This shaft carries the rotor of a robot's joint motor and drives the sun gear of its reducer, at up to 2.53 N m and 2,600 rpm, in a dry housing. Measured back from the front face of the front bearing, two 10 × 19 × 5 mm ball bearings lie at 0 to 5 and 13 to 18 mm, the magnet bell's hub, with a 21 mm bore, at 6.5 to 12, and an encoder ring with an 8 mm bore at 20.5 to 22; the sun gear's collar stops at −0.5 and its knurled 6.03 mm shank reaches back to 12.3. A 5.2 mm magnet holder turns slowly on the axis from 13.5 to 21.5 and must run free, and 1,000 shafts are needed a year.

Everything here is round and on one axis, so the shaft is turned from 7075 in two chuckings.

A disc of 20.94 mm takes the bell, which is bonded on. Over 5.5 mm of length the bond carries 2 × 2,530 / (π × 21² × 5.5) = 0.7 MPa at the peak. Collars of 12.5 mm on both sides of the disc touch only the bearings' inner rings. The journals are 10.01 mm, a light press.

The bore is 6.0 mm, which grips the sun's shank and leaves 0.4 mm all round the magnet holder. Under the front bearing it opens to 6.2 mm, so the shank is tight only inside the thick disc and cannot swell the journal. The rear end steps down to 7.94 mm for the encoder ring, which is bonded against the shoulder.

The model, in OpenSCAD:

```openscad
// Rotor shaft M.
//
// Z = 0 is the drive's output face, 31 mm in front of the front bearing's front face; depths run back from there along -Z, and the shaft lies from Z = -30.5 to -53.

$fn = 96;

LEAD_IN = 0.4;
ROTOR_BEARING_BORE = 10;
BEARING_PRESS = 0.01;
KIT_HUB = 21;
WALL_FRONT = 30;
HUB_END = 36;
ROTOR_DISC = [37.5, 43];
REAR_BEARING_AT = 44;
SUN_SHANK = 6;
SUN_RELIEF = 6.2;
TRACK_AT = 51.5;
TRACK_END = 53;
TRACK_BORE = 8;
BOND = 0.06;

journal = ROTOR_BEARING_BORE + BEARING_PRESS;
collar = 12.5;
seat_d = KIT_HUB - BOND;
front = ROTOR_DISC[0];
back = ROTOR_DISC[1];

function point(c) = [c[0] / 2, -c[1]];
function toward(p, q) = (q - p) / norm(q - p);

// A lathe profile from corners [diameter, depth behind the output face, chamfer], with each chamfer cut off.
function by_depth(corners) = let (n = len(corners)) [
    for (i = [0 : n - 1])
        let (
            c = corners[i],
            p = point(c),
            before = point(corners[(i + n - 1) % n]),
            after = point(corners[(i + 1) % n])
        )
        each len(c) > 2
            ? [p + c[2] * toward(p, before), p + c[2] * toward(p, after)]
            : [p]
];

// Its bore is relieved under the front bearing: the sun's shank is tight in the disc only.
module shaft_profile() {
    polygon(by_depth([
        [SUN_RELIEF, WALL_FRONT + 0.5, 0.3],
        [journal, WALL_FRONT + 0.5, LEAD_IN],
        [journal, HUB_END],
        [collar, HUB_END],
        [collar, front],
        [seat_d, front, LEAD_IN],
        [seat_d, back, 0.3],
        [collar, back],
        [collar, REAR_BEARING_AT],
        [journal, REAR_BEARING_AT],
        [journal, TRACK_AT, 0.3],
        [TRACK_BORE - BOND, TRACK_AT],
        [TRACK_BORE - BOND, TRACK_END],
        [SUN_SHANK, TRACK_END],
        [SUN_SHANK, front],
        [SUN_RELIEF, front]
    ]));
}

rotate_extrude() shaft_profile();
```
